This disc closes the 100 mm bore of an ultra-high-vacuum valve by pressing a 103 × 3.5 mm FKM O-ring onto a flat seat 113 mm across; 300 are needed a year. From the bore's centre and the seat plane, it hangs on four toggle links, 5 mm thick with 3.5 mm end radii, on 4 mm pins with 5 mm heads at the outer end and 0.6 mm E-clips, 7 mm across, on the links' inner side; link and clip together are centred at 33 mm to each side, with pin axes 25 mm above and below and 6.35 mm behind the seat when shut; the carriage's face is 11.8 mm behind the seat, its wheels stand 0.7 mm proud of that face from 52.6 mm outwards, a return spring bears on a slotted 3 mm peg 31 mm below centre, and an M4 foot with shims, 3.3 mm tall in all, stands on a floor 60.5 mm below. It draws back 1.85 mm before sliding, and bears 1.43 kN of pressure from either side plus 1.1 kN from the ring, in bakes at 200 °C.

Room between seat and carriage decides the thickness. At 9.8 mm the disc leaves 0.15 mm at the seat when shut and 1.85 mm to draw back. It is 304, turned to 115 mm and then milled.

The dovetail is 3.2 mm at the mouth, 6 mm at the floor and 2.6 mm deep. It holds the ring captive and squeezes it 21%. A 6.2 mm hole on the groove lets the cutter in and vents the space under the ring.

Four pockets, 7.4 mm deep, take the links' ends inside the disc's thickness. Notches at the edge clear the wheels and give the pin holes a square start; they leave 1 mm behind the groove's floor. Small holes vent the blind ends of the pin holes and the M4 thread, which would otherwise trap gas. A flat at the bottom, 57.2 mm from centre, seats the foot's shims.

The part in FreeCAD (millimetres):

```python
"""Gate. Its back is z = 0 and z points to the seat, whose plane is z = 9.95 when shut; y is up, and x = y = 0 is the bore's axis."""

import FreeCAD as App
import Part
from FreeCAD import Vector
from math import radians, tan

GATE_D = 115
GATE_T = 9.8
SEAL_ID, SEAL_CORD, SEAL_MOUTH, SEAL_FLOOR, SEAL_DEPTH, SEAL_FLANK = 103, 3.5, 3.2, 6, 2.6, 60  # dovetail groove, 21% squeeze
SEAL_D, SEAL_VENT = SEAL_ID + SEAL_CORD, SEAL_FLOOR + 0.2
TOGGLE_X = 33
TOGGLE_Z = 25
AXLE_D = 4
GATE_PIN_IN = 3.6
NEST_W, NEST_L, NEST_DEPTH, NOTCH_X, NOTCH_DEPTH, HOLE_END_X, VENT_D = 6.2, 15, 7.4, 47, 6.2, 22, 2
GATE_NEST_UP = 2
PEG_Z = -31
PEG_D = 3
PEG_DEPTH = 5.8
CORNERS = [(side, z) for z in (-TOGGLE_Z, TOGGLE_Z) for side in (1, -1)]
GATE_FLAT = 57.2
GATE_FOOT_THREAD = 4
GATE_FOOT_HOLE = 11
SOLE_D = 8
GATE_VENTS = [(side * (HOLE_END_X + 1.5), z) for side, z in CORNERS] + [(0, GATE_FOOT_HOLE - GATE_FLAT - 0.5)]


def disc(d, z0, z1, at=(0, 0)):
    return Part.makeCylinder(d / 2, z1 - z0, Vector(at[0], at[1], z0))


def block(x0, x1, y0, y1, z0, z1):
    return Part.makeBox(x1 - x0, y1 - y0, z1 - z0, Vector(x0, y0, z0))


def hole(d, at, along, depth):
    return Part.makeCylinder(d / 2, depth, Vector(*at), Vector(*along))


def turned(*profile):
    points = [Vector(d / 2, 0, z) for d, z in profile]
    face = Part.Face(Part.makePolygon(points + points[:1]))
    return face.revolve(Vector(0, 0, 0), Vector(0, 0, 1), 360)


def pocket(x, y, width, length, depth, radius):
    """A block on z = 0, centred on x and y, with rounded upright edges."""
    box = block(x - width / 2, x + width / 2, y - length / 2, y + length / 2, 0, depth)
    upright = [e for e in box.Edges if abs(e.CenterOfMass.z - depth / 2) < 1e-3]
    return box.makeFillet(radius, upright)


def nests(up):
    """Room for the four toggles and their clips."""
    return [pocket(side * TOGGLE_X, z + up, NEST_W, NEST_L, NEST_DEPTH, 2.2) for side, z in CORNERS]


def gate_notches():
    """Square starts for the gate's pin holes, and room for the wheels."""
    return [pocket(side * (NOTCH_X + 8), z + 3, 16, 15, NOTCH_DEPTH, 2.2) for side, z in CORNERS]


def seal_groove():
    """The dovetail's section, as diameters and heights."""
    floor, rise = GATE_T - SEAL_DEPTH, (SEAL_FLOOR - SEAL_MOUTH) / 2 * tan(radians(SEAL_FLANK))
    flank = [(SEAL_MOUTH, GATE_T), (SEAL_MOUTH, floor + rise), (SEAL_FLOOR, floor)]
    return [(SEAL_D + side * width, z) for side in (1, -1) for width, z in flank[::side]]


gate = disc(GATE_D, 0, GATE_T)
gate = gate.makeChamfer(0.5, [e for e in gate.Edges if isinstance(e.Curve, Part.Circle)])

cuts = [turned(*seal_groove())]
cuts.append(disc(SEAL_VENT, GATE_T - SEAL_DEPTH, GATE_T, (SEAL_D / 2, 0)))  # lets the cutter in, and vents the groove
cuts += nests(GATE_NEST_UP)
cuts += gate_notches()
cuts.append(disc(PEG_D, 0, PEG_DEPTH, (0, PEG_Z)))
cuts.append(block(-SOLE_D, SOLE_D, -GATE_D, -GATE_FLAT, 0, GATE_T))
cuts.append(hole(GATE_FOOT_THREAD, (0, -GATE_FLAT, GATE_PIN_IN), (0, 1, 0), GATE_FOOT_HOLE))  # M4
cuts += [disc(VENT_D, 0, GATE_PIN_IN, at) for at in GATE_VENTS]
for side, z in CORNERS:
    cuts.append(hole(AXLE_D, (side * HOLE_END_X, z, GATE_PIN_IN), (side, 0, 0), NOTCH_X - HOLE_END_X))

for tool in cuts:
    gate = gate.cut(tool)

result = gate.removeSplitter()
Part.show(result)
```
